The primary terminals of a welding gun sit in an aluminium box that is closed from below by a screwed plate. Water drips and grinding dust settles around it, so the joint needs a seal, 200 a year. The opening is 103 x 94 mm with 11 mm corner radii. Round it runs a ledge 4 mm wide and 1.6 mm deep, open toward the inside of the box. The plate must close metal to metal, because it also carries the supply connector and may not rock.

Since the plate stops on metal, the ledge's depth fixes how far the seal is pressed. A 2 mm sheet in a 1.6 mm ledge is squeezed by a fifth, whoever tightens the screws. That closes the small unevenness of two milled faces without holding the plate off.

Rubber keeps its volume, so it needs somewhere to go. The frame is 3.8 mm wide on a 4 mm ledge, and the rest can bulge into the box, as the ledge is open on that side. Its inner edge follows the opening, with the same 11 mm corners, and the outside is 110.6 x 101.6 mm.

NBR stands the oil and grease of a body shop as well as water. A flat ring of one thickness is die-cut from sheet in one stroke, with no mould and no joint that could leak.

The part in CadQuery (millimetres):

```python
"""Box gasket."""

import cadquery as cq


def grown(room, by):
    """A rounded rectangle, larger all round."""
    u0, u1, v0, v1, r = room
    return (u0 - by, u1 + by, v0 - by, v1 + by, r + by)


def block(room, height):
    """A rounded rectangle (u0, u1, v0, v1, radius), extruded up from z = 0."""
    u0, u1, v0, v1, r = room
    return (
        cq.Workplane("XY")
        .center((u0 + u1) / 2, (v0 + v1) / 2)
        .rect(u1 - u0, v1 - v0)
        .extrude(height)
        .edges("|Z")
        .fillet(r)
    )


GASKET_W = 4
GASKET_PLAY = 0.2
GASKET_T = 2
BOX_LOW_ROOM = (775, 878, -47, 47, 11)
mouth = BOX_LOW_ROOM

seal = block(grown(mouth, GASKET_W - GASKET_PLAY), GASKET_T).cut(block(mouth, GASKET_T))

result = seal
```
